The start button of a window robot needs a surround that guides it and keeps it from falling out. Heights in mm from the top of the circuit board; everything is centred on the button's axis.

- Button: 14 across, with a flange 16.6 across whose top is at 3.4 when released. It moves 0.3 down and must stay free.
- Cap: a hole of 18.2, underside at 4.4, top at 6. The surround should end flush.
- Board: its end is a half round of radius 10 about the same axis, with a switch 5.1 square in the middle.
- The cap is screwed down over the board after this part goes in; there is no room for screws here.
- Splashes and fingertips. 50,000 a year.

With no room for screws, the ring has to be trapped between cap and board. Its skirt stands on the board's edge, 20 mm across and 1.2 mm thick at the foot. A shoulder at 4.4 mm meets the cap's underside, and above it the ring narrows to 18 mm to pass the hole.

Inside, a step at 3.6 mm lies 0.2 mm above the button's flange. It holds the button in and leaves it free. The 14.4 mm bore guides the button with 0.2 mm of play all round, and the skirt clears the flange by about 0.4 mm. The upper edge of the bore is eased for the fingertip.

All steps face up or down, so the ring is moulded in ABS without slides.

The model, in CadQuery:

```python
"""Button rim. Heights count from the window's glass; the top of the circuit board is at z = 73 (KEY_Z)."""

import cadquery as cq

THIN = 1.6
FLOAT = 0.2
CAP_TOP = 79
CEILING_Z = CAP_TOP - THIN
BUTTON_D = 14
RIM_D = 18
KEY_BOARD_Z = 72
KEY_BOARD_T = 1
KEY_Z = KEY_BOARD_Z + KEY_BOARD_T


def turned(*points):
    """A half section revolved about an upright axis."""
    return cq.Workplane("XZ").polyline(points).close().revolve(360, (0, 0, 0), (0, 1, 0))


bore, r, step = BUTTON_D / 2 + 0.2, RIM_D / 2, CEILING_Z - 1 + FLOAT
rim = turned((bore, step), (bore, CAP_TOP - 0.3), (bore + 0.4, CAP_TOP), (r - 0.3, CAP_TOP), (r, CAP_TOP - 0.3), (r, CEILING_Z),
             (r + 0.9, CEILING_Z), (r + 1, KEY_Z), (r - 0.2, KEY_Z), (r - 0.3, step))

result = rim
```
